Insulating body for one pole of a 5 A terminal with a wire entry at each end. Datum: wire axis z = 0, mid-length y = 0, body middle x = 0.
- Copper bar, 7 x 26 x 1, underside z = 0.8, tongues to y = ±16.2; a 5.4 mm tag leaves downward at x = 3.
- Two springs 7 wide: bows centred at y = ±4.5, z = 5.7, outside radius 4; legs at y = ±15, tips at z = -2.2, which sink 2.7 and must stop there.
- Bar and springs go in together from the side.
- Blade 3.5 x 0.5, from the end or from above, pushes with up to 75 N.
- Wires to 4 mm².
- Housing walls y = ±15 to ±16.5, openings 7.4 wide, z = -5.4 to 14.6; side walls at x = -3.65 and 4.95.
- Housing top 1.5 thick, outside at z = 17.2; its opening for the body is 7.4 wide and reaches to y = ±12.6.
- Finger-safe; 200,000 a year.

Loading from the side decides the shape: one side is open and the mould's core forms the whole spring chamber through it. A slide at each end forms the entries. The material is flame-retardant PA6.

The body is 7.2 wide at the noses, to fit the housing's openings. The back bulges by 1 mm between the walls, which gives a chamber 7.3 deep for the 7 mm springs behind a 0.9 wall.

Each wire funnel narrows from 5.8 to about 3.7 mm and leads to an inner stop. Above it, a 4.4 mm square opening has a floor that lifts the blade onto the spring's crest and a roof that holds it down. A slot in the top leads a blade to the same place.

A 0.8 mm web backs both bows. A shelf under the bar's edge takes the blade's push, and the pit's floor at z = -5 ends the spring's stroke.

The part in build123d (millimetres):

```python
"""Terminal body."""

from math import cos, radians, tan
from build123d import *

DRAFT, PLAY = 0.6, 0.1
FOOT = (Align.CENTER, Align.MIN)
FACE = 16.5
WALL = 1.5
INNER = FACE - WALL
TERM_W = 7.2
TERM_TOP = 17.2
TERM_TOP_Y = 12.5
NOSE_Y, NOSE_LOW, NOSE_TIP, NOSE_HIGH = 18.5, -5.4, 11.3, 14.4
FUNNEL_D, ENTRY_D, TOOL_Z, TOOL_W, TOP_SLOT_Y, TOP_SLOT_W = 5.8, 4.8, 6.7, 4.4, 7, 3.2
NOSE_BEVEL, TOP_SLOT_R = 0.4, 1
TERM_LOW, TERM_WALL, BULGE, BULGE_TOP, WEB_T, HEADROOM, SHELF_Y, SHELF_L, SHELF_W = -6, 0.9, 1, 11.3, 0.8, 0.4, 9.3, 2.4, 1.1
ROOM_Y, PIT_Y, PIT_Z, WIRE_LOW, STOP_Y, TIP_ROOM_Y, TIP_ROOM_Z = 15.7, 10.8, -5, -2, 4.8, 16.4, 2.6
THROAT_LOW, THROAT_HIGH, THROAT_Y, GUIDE_Y, GUIDE_Z, GUIDE_W = 6, 7.1, 14.6, 10.9, 8.8, 1.6  # blade guides
POCKETS = [[(0, 10.5), (3, 11.4), (7, 11.2), (4.6, 15.6), (0, 15.6)],  # y, z
           [(12.4, 10.5), (15.7, 10.5), (15.7, 13.2), (13, 13.2), (11.4, 15), (10.7, 15)],
           [(4, -5), (9.8, -5), (9.8, -3), (4, -3)]]
BAR_T = 1
BAR_Z = 0.8
TAG_W = 5.4
SPRING_T = 0.6
BOW_R = 3.4
BOW_Y = 4.5
BACK_ANGLE = 9
CREST_R = 4
PINCH = 0.1
BOW_Z = BAR_Z + BAR_T - PINCH + SPRING_T + BOW_R  # the springs pinch the empty bar, so they are drawn 0.1 into it


def at(y):
    """A plane across the y axis that faces the front, -y."""
    return Plane.XZ.offset(-y)


def drafted(part, amount, angle=DRAFT, mode=Mode.ADD):
    """Extrudes the part's open sketch, with walls that lean in by the angle."""
    plane = part.pending_face_planes[0]
    prisms = extrude(amount=amount, mode=Mode.PRIVATE).solids()
    lean = angle if amount > 0 else -angle
    add([p.draft(p.faces() - p.faces().filter_by(plane), plane, lean) for p in prisms], mode=mode)


def terminal_blank():
    """The terminal's outside, from its open side at -x."""
    with BuildPart() as blank:
        with BuildSketch(Plane.YZ.offset(-TERM_W / 2)):
            Polygon((0, TERM_LOW), (INNER - PLAY, TERM_LOW), (INNER - PLAY, NOSE_LOW), (NOSE_Y - 1, NOSE_LOW),
                    (NOSE_Y, NOSE_LOW + 1), (NOSE_Y, NOSE_TIP), (FACE - 0.5, NOSE_HIGH), (TERM_TOP_Y + 1, NOSE_HIGH),
                    (TERM_TOP_Y, NOSE_HIGH + 1), (TERM_TOP_Y, TERM_TOP), (0, TERM_TOP), align=None)
            mirror(about=Plane.YZ)
        drafted(blank, TERM_W)
        # The back wall bulges, so that the springs lie in line with the entries
        with BuildSketch(Plane.YZ.offset(-TERM_W / 2)), Locations((0, TERM_LOW)):
            Rectangle(2 * (INNER - PLAY), BULGE_TOP - TERM_LOW, align=FOOT)
        drafted(blank, TERM_W + BULGE)
        # The noses narrow where they stand out of the housing
        with BuildSketch():
            Polygon((TERM_W / 2, FACE), (TERM_W / 2, NOSE_Y), (TERM_W / 2 - NOSE_BEVEL, NOSE_Y), align=None)
            mirror(about=Plane.YZ)
            mirror(about=Plane.XZ)
        extrude(amount=TERM_TOP, both=True, mode=Mode.SUBTRACT)
    return blank.part


def terminal_entries():
    """The wire funnel and the tool opening of the front end."""
    with BuildPart() as entries:
        # The floor lifts the blade onto the spring's crest, and the roof holds it down there
        with BuildSketch(Plane.YZ):
            Polygon((-NOSE_Y, TOOL_Z - TOOL_W / 2), (-ROOM_Y, THROAT_LOW), (PLAY - THROAT_Y, THROAT_LOW + PLAY),
                    (PLAY - THROAT_Y, THROAT_HIGH), (-NOSE_Y, TOOL_Z + TOOL_W / 2), align=None)
        extrude(amount=TOOL_W / 2, both=True)
        draft(entries.faces().filter_by(Axis.X), at(-NOSE_Y), -4)
        for d, depth, angle in ((FUNNEL_D, 1.5, 30), (ENTRY_D, NOSE_Y - ROOM_Y + PLAY, 11)):
            with BuildSketch(at(-NOSE_Y)):
                Circle(d / 2)
            drafted(entries, -depth, angle)
    return entries.part


def terminal_hollows():
    """The section of the spring chambers, the tag's channel and the pockets that keep the walls even"""
    seat, bar_top, channel = BAR_Z - PLAY / 2, BAR_Z + BAR_T + PLAY / 2, TAG_W / 2 + 3 * PLAY
    slot_in, slot_out = TOP_SLOT_Y - TOP_SLOT_W / 2, TOP_SLOT_Y + TOP_SLOT_W / 2
    over_bow = BOW_Z + (BOW_R + SPRING_T + HEADROOM) / cos(radians(BACK_ANGLE))
    ceiling = [(y, over_bow + (BOW_Y - y) * tan(radians(BACK_ANGLE))) for y in (ROOM_Y, WEB_T / 2)]
    with BuildSketch() as hollows:
        # A web backs the bow; the leg bars the entry and sinks into a pit, whose floor ends the stroke
        Polygon((WEB_T / 2, seat), (STOP_Y, seat), (STOP_Y, WIRE_LOW), (PIT_Y, WIRE_LOW), (PIT_Y, PIT_Z),
                (ROOM_Y - 2, PIT_Z), (ROOM_Y, PIT_Z + 2), *ceiling, align=None)
        fillet(hollows.vertices().sort_by_distance(ceiling[0])[0], CREST_R + SPRING_T + HEADROOM)
        fillet(hollows.vertices().sort_by_distance(ceiling[1])[0], BOW_R + SPRING_T)
        Polygon((0, TERM_LOW - 1), (channel, TERM_LOW - 1), (channel, bar_top), (0, bar_top), align=None)
        Polygon((ROOM_Y, seat), (TIP_ROOM_Y, BAR_Z), (TIP_ROOM_Y, TIP_ROOM_Z), (ROOM_Y, TIP_ROOM_Z), align=None)
        # The top slot narrows and leads the blade onto the crest
        Polygon((GUIDE_Y - GUIDE_W / 2, GUIDE_Z), (GUIDE_Y + GUIDE_W / 2, GUIDE_Z), (slot_out, TERM_TOP),
                (slot_out, TERM_TOP + 1), (slot_in - 1, TERM_TOP + 1), (slot_in - 1, TERM_TOP), (slot_in, TERM_TOP - 0.3), align=None)
        fillet(hollows.vertices().sort_by_distance((slot_in, TERM_TOP))[0], TOP_SLOT_R)
        for pocket in POCKETS:
            Polygon(*pocket, align=None)
        mirror(about=Plane.YZ)
    return hollows.sketch


def terminal_room():
    """What the core forms from the open side: it goes deeper into the bulge, and right through at the top slots."""
    side, depth, hollows = Plane.YZ.offset(-TERM_W / 2), TERM_W - TERM_WALL, terminal_hollows()
    with BuildPart() as room:
        for reach, half, low, high in ((depth, NOSE_Y, TERM_LOW - 1, TERM_TOP + 1),
                                       (depth + BULGE, INNER - PLAY - TERM_WALL, TERM_LOW - 1, BULGE_TOP - TERM_WALL),
                                       (TERM_W, NOSE_Y, TERM_TOP - WALL, TERM_TOP + 1)):
            with BuildSketch(side):
                add(hollows)
                with Locations((0, low)):
                    Rectangle(2 * half, high - low, align=FOOT, mode=Mode.INTERSECT)
            drafted(room, reach)
        # A shelf under the bar's edge takes the screwdriver's push
        with BuildSketch(side.offset(depth + BULGE)), Locations((0, WIRE_LOW)), GridLocations(2 * SHELF_Y, 0, 2, 1):
            Rectangle(SHELF_L, BAR_Z - WIRE_LOW, align=FOOT)
        drafted(room, -SHELF_W, mode=Mode.SUBTRACT)
    return room.part


with BuildPart() as body:
    add(terminal_blank())
    add(terminal_room(), mode=Mode.SUBTRACT)
    entries = terminal_entries()
    with PolarLocations(0, 2):
        add(entries, mode=Mode.SUBTRACT)

result = body.part
```
